- A double gear for the middle of a small greased gearbox that turns a scrubbing disc. It runs free on a fixed 3 mm steel pin.
- Datum: the lower thrust face, z = 0. The upper thrust face is at z 8.6.
- Driven by a pinion: 12 teeth, module 0.5, profile shift +0.4, 15.5 mm away, toothed from z 0 to 8.9.
- Drives an output gear: 48 teeth, module 0.7, shift -0.4, 21 mm away, from z 3.65 to 8.45. The disc must turn at a quarter of this gear's speed.
- The output gear's hub, 12 mm across, reaches down to z 0.
- Peak torque 0.65 N m, both ways, at about 120 rpm. After friction that puts 143 N on the output gear's teeth.
- 100,000 a year, at a keen price.

A quarter of the speed against 48 teeth means 12 teeth here, and the 15.5 mm centres at module 0.5 mean 50.

The small gear decides the material. With 143 N on 4.8 mm of width at module 0.7, and a form factor of about 0.3, its teeth see roughly 140 MPa. Acetal can't carry that; hardened sintered steel can. Pressing also makes both gears and the bore in one stroke, without hobbing into a shoulder, which pays at 100,000 a year.

The 12 teeth are shifted by +0.4, because unshifted they would be undercut. The 50 teeth take -0.4 to match their pinion, so both centre distances stay standard.

The large gear is 3 mm wide and ends below the output gear, so the two can overlap in plan. Over both it is 8.3 mm long, which leaves 0.3 mm of end play. The bore is 3.1 mm, a running fit on the pin.

The part in CadQuery (millimetres):

```python
"""Cluster gear."""

import math
import cadquery as cq

PINION_TEETH, SPUR_SHIFT, SPUR_PLAY = 12, 0.4, 0.1  # of both spur stages; the play is in modules
FIRST_M = 0.5
CLUSTER_TEETH = 50
LAST_M = 0.7
CLUSTER_W = 3
CLUSTER_H = 8.3
CLUSTER_PIN = 3
PIN_PLAY = 0.1


def polar(r, degrees):
    return r * math.cos(math.radians(degrees)), r * math.sin(math.radians(degrees))


def tan(degrees):
    return math.tan(math.radians(degrees))


def gear_plan(module, teeth, shift, play):
    """Involute teeth at 20 degrees, the first on +x, thinned by play x module."""
    pitch = module * teeth / 2
    base, tip, root = pitch * math.cos(math.radians(20)), pitch + module * (1 + shift), pitch - module * (1.25 - shift)

    def involute(r):
        a = math.acos(min(base / r, 1))
        return math.tan(a) - a

    def half(r):
        return math.degrees((math.pi / 2 + 2 * shift * tan(20) - play) / teeth + involute(pitch) - involute(r))

    radii, step = [root + (tip - root) * k / 4 for k in range(5)], 360 / teeth
    plan = cq.Workplane("XY").moveTo(*polar(root, -half(root)))
    for mid in (k * step for k in range(teeth)):
        up, down = ([polar(r, mid + way * half(r)) for r in radii] for way in (-1, 1))
        plan = (
            plan.threePointArc(up[1], up[2])
            .threePointArc(up[3], up[4])
            .lineTo(*down[4])
            .threePointArc(down[3], down[2])
            .threePointArc(down[1], down[0])
            .lineTo(*polar(root, mid + step - half(root)))
        )
    return plan.close()


def make_cluster_gear():
    wheel = gear_plan(FIRST_M, CLUSTER_TEETH, -SPUR_SHIFT, SPUR_PLAY).extrude(CLUSTER_W)
    pinion = gear_plan(LAST_M, PINION_TEETH, SPUR_SHIFT, SPUR_PLAY).extrude(CLUSTER_H)
    bore = cq.Workplane("XY").circle((CLUSTER_PIN + PIN_PLAY) / 2).extrude(CLUSTER_H)
    return wheel.union(pinion).cut(bore)


result = make_cluster_gear()
```
